A cargo drone needs an upper frame plate that carries the battery and the payload straps. Positions are in mm from the craft's centre, nose towards −y.

- It rests on four corner blocks with M6 threads at radius 130, on lines 44° from the x axis. At full thrust each pushes inwards with 630 N.
- 40 mm straps run fore and aft and pass down at (±49, ±44). Pack and payload together press with 305 N at full thrust.
- A radio receiver of 12 x 22 lies below at (25.5, 6) and must be reached from above. Its deck, 66 x 58 about the centre, lies 4.4 mm below the plate. A 25 mm fan centred at (−72, 0) needs air.
- Two 2.2 mm camera screws come at (±10.5, −120.5). The 14 mm lens ends at y −140.5 and must see past the plate.
- A 5 mm aerial rises at (0, 137).
- Accessories fasten through 7 mm holes on 28 mm squares centred at (0, ±81).
- Dry weather, up to 40 °C; 400 pieces a year.

Strap load and openings compete for the same area. I use 4 mm glass-epoxy laminate of at least 20 GPa along x and y, routed in one piece, and put the openings where the sections can spare them.

Two windows of 22.5 x 55 mm lie beside the middle, one of them over the receiver, with a 19 mm bridge between them for the battery to rest on. Two side slots of 14 x 55 mm follow, one of them over the fan. The strap slots are 45 x 9 mm.

The load bends the plate between its front and rear screws: half of 305 N at a lever of 46 mm is 7 N m. About 100 mm of width remains at the weakest section, a modulus of 267 mm³, so the stress is near 26 MPa, and under 40 MPa with the squeeze of the corner blocks. Glass-epoxy stands several times that. Sag is the weaker point, and it sets material and thickness. With some 120 mm of width on average and ends free to turn, 3 mm phenolic laminate of 7 GPa would sag about 14 mm, and the deck is only 4.4 mm below. The blocks squeeze the plate fore and aft with 875 N, and the phenolic would buckle near 570 N. Tight screws help, but the narrow corners are not stiff enough to rely on. The 4 mm glass-epoxy buckles only near 3,900 N and sags about 2.7 mm, squeeze included, which leaves 1.7 mm above the deck. It is some 150 g heavier than the phenolic. Through 4 mm, an M6 x 12 screw over a 1.6 mm washer still has 6.4 mm of thread in its block, and a 2.2 x 8 camera screw has 4 mm. Carbon fibre is stiffer, but it conducts, and the edge of the tail notch passes 2 mm from the aerial, which it would detune. The glass-epoxy plate still needs a proof load before full use.

The nose ends just behind the front of the lens. A notch 19 mm wide at the tail clears the aerial, and the nose has the same one. Holes joined by shallow grooves at each waist take cable ties.

The part in FreeCAD (millimetres):

```python
"""Top plate."""

from math import cos, radians, sin, tan

import FreeCAD as App
import Part
from FreeCAD import Vector

ARM_ANGLE = 44
CW, CCW = -1, 1
ARMS = [("front left", -ARM_ANGLE, CW, 0), ("front right", 180 + ARM_ANGLE, CCW, 0),
        ("rear right", 180 - ARM_ANGLE, CW, 4), ("rear left", ARM_ANGLE, CCW, -10)]
PLATE_T = 4  # glass-epoxy laminate, at least 20 GPa along x and y
CLEAR = {2: 2.4, 3: 3.4, 4: 4.5, 5: 5.2}
PLATE_END, WAIST_X, WAIST_Y, WAIST_R = 140, 93, 50, 150
NOTCH_W, NOTCH_DEPTH, NOSE_W = 19, 10, 76
BAY_X, BAY_Y, BAY_R = 62, 110.5, 28
EAR_R, EAR_W, EAR_CORNER = 151.5, 31, 3
CORNER_SCREW_R, CORNER_HOLE = 130, 6.2
STRAP_X, STRAP_Y, STRAP_L, STRAP_W = 49, 44, 45, 9
SLANT_X, SLANT_Y, SLANT_L, SLANT_W, SLANT_ANGLE = 53.5, 73.5, 32, 11, -56
PORT_Y, PORT_L, PORT_W, PORT_R = 81, 28, 9, 3
ACCESSORY_SQUARE, ACCESSORY_D = 28, 7
BRIDGE_W, WINDOW_W, WINDOW_L, WINDOW_R = 19, 22.5, 55, 4
SIDE_SLOT_X, SIDE_SLOT_W, SIDE_SLOT_R = 68, 14, 5
TIE_X, TIE_PITCH, TIE_D, TIE_GROOVE_W, TIE_GROOVE_DEPTH = 84.5, 36, 6.5, 5, 1
BRACKET_SCREW, TOE_SCREW = (10.5, -120.5), (14.5, -135.5)


def turn(x, y, angle):
    a = radians(angle)
    return x * cos(a) - y * sin(a), x * sin(a) + y * cos(a)


def four(x, y):
    """A point and its mirror images, in the order of the arms."""
    return [(x, -y), (-x, -y), (-x, y), (x, y)]


CORNER_HOLES = [turn(CORNER_SCREW_R, 0, arm[1]) for arm in ARMS]
ACCESSORY_HOLES = [(x, y + side * PORT_Y) for side in (-1, 1) for x, y in four(ACCESSORY_SQUARE / 2, ACCESSORY_SQUARE / 2)]
TIE_HOLES = four(TIE_X, TIE_PITCH / 2)
BRACKET_HOLES = [(side * x, y) for x, y in (BRACKET_SCREW, TOE_SCREW) for side in (-1, 1)]


def rounded_polygon(corners):
    """A face from ((x, y), radius) corners."""
    points = [Vector(x, y, 0) for (x, y), _ in corners]
    arcs = []
    for i, (_, radius) in enumerate(corners):
        corner = points[i]
        back = (points[i - 1] - corner).normalize()
        ahead = (points[(i + 1) % len(points)] - corner).normalize()
        half_angle = back.getAngle(ahead) / 2
        trim = radius / tan(half_angle)
        inward = (back + ahead).normalize()
        middle = corner + inward * (radius / sin(half_angle) - radius)
        arcs.append((corner + back * trim, middle, corner + ahead * trim))
    edges = []
    for i, (start, middle, end) in enumerate(arcs):
        edges.append(Part.Arc(start, middle, end).toShape())
        edges.append(Part.LineSegment(end, arcs[(i + 1) % len(arcs)][0]).toShape())
    return Part.Face(Part.Wire(edges))


def rounded_rectangle(x, y, length, width, radius):
    """A face centred on (x, y)."""
    a, b = length / 2, width / 2
    return rounded_polygon([((x + i * a, y + j * b), radius) for i, j in ((-1, -1), (1, -1), (1, 1), (-1, 1))])


def slot(x, y, length, width, angle=0):
    """A round-ended face centred on (x, y), with its overall length."""
    r = width / 2
    h = length / 2 - r
    face = Part.Face(Part.Wire([
        Part.LineSegment(Vector(-h, -r, 0), Vector(h, -r, 0)).toShape(),
        Part.Arc(Vector(h, -r, 0), Vector(h + r, 0, 0), Vector(h, r, 0)).toShape(),
        Part.LineSegment(Vector(h, r, 0), Vector(-h, r, 0)).toShape(),
        Part.Arc(Vector(-h, r, 0), Vector(-h - r, 0, 0), Vector(-h, -r, 0)).toShape(),
    ]))
    placement = App.Placement(Vector(x, y, 0), App.Rotation(Vector(0, 0, 1), angle))
    return face.transformed(placement.toMatrix())


def plate_outline():
    ear = [turn(EAR_R, side * EAR_W / 2, ARM_ANGLE) for side in (1, -1)]
    quarter = [((NOTCH_W / 2, PLATE_END), EAR_CORNER), ((NOSE_W / 2, PLATE_END), 2 * EAR_CORNER), ((BAY_X, BAY_Y), BAY_R),
               (ear[0], EAR_CORNER), (ear[1], EAR_CORNER), ((WAIST_X, WAIST_Y), WAIST_R)]
    half = [((0, PLATE_END - NOTCH_DEPTH), EAR_CORNER), *quarter, *(((x, -y), r) for (x, y), r in reversed(quarter))]
    corners = half + [((-x, -y), r) for (x, y), r in half]
    return rounded_polygon(corners[::-1])


def plate_slots():
    """The openings for straps and ties."""
    straps = [slot(x, y, STRAP_L, STRAP_W) for x, y in four(STRAP_X, STRAP_Y)]
    slants = [slot(x, y, SLANT_L, SLANT_W, SLANT_ANGLE if x * y > 0 else -SLANT_ANGLE) for x, y in four(SLANT_X, SLANT_Y)]
    ports = [rounded_rectangle(0, y, PORT_L, PORT_W, PORT_R) for y in (PORT_Y, -PORT_Y)]
    return straps + slants + ports


def top_windows():
    windows = []
    for side in (-1, 1):
        windows.append(rounded_rectangle(side * (BRIDGE_W + WINDOW_W) / 2, 0, WINDOW_W, WINDOW_L, WINDOW_R))
        windows.append(rounded_rectangle(side * SIDE_SLOT_X, 0, SIDE_SLOT_W, WINDOW_L, SIDE_SLOT_R))
    return windows


def tie_grooves():
    return [slot(side * TIE_X, 0, TIE_PITCH + TIE_GROOVE_W, TIE_GROOVE_W, 90) for side in (-1, 1)]


plate = plate_outline().extrude(Vector(0, 0, PLATE_T))
cutters = [face.extrude(Vector(0, 0, PLATE_T)) for face in plate_slots() + top_windows()]
plate = plate.cut(cutters)
grooves = [face.translated(Vector(0, 0, PLATE_T - TIE_GROOVE_DEPTH)).extrude(Vector(0, 0, TIE_GROOVE_DEPTH))
           for face in tie_grooves()]
plate = plate.cut(grooves)
for holes, d in ((CORNER_HOLES, CORNER_HOLE), (ACCESSORY_HOLES, ACCESSORY_D), (TIE_HOLES, TIE_D), (BRACKET_HOLES[:2], CLEAR[2])):
    plate = plate.cut([Part.makeCylinder(d / 2, PLATE_T + 2, Vector(x, y, -1)) for x, y in holes])

result = plate
Part.show(result)
```
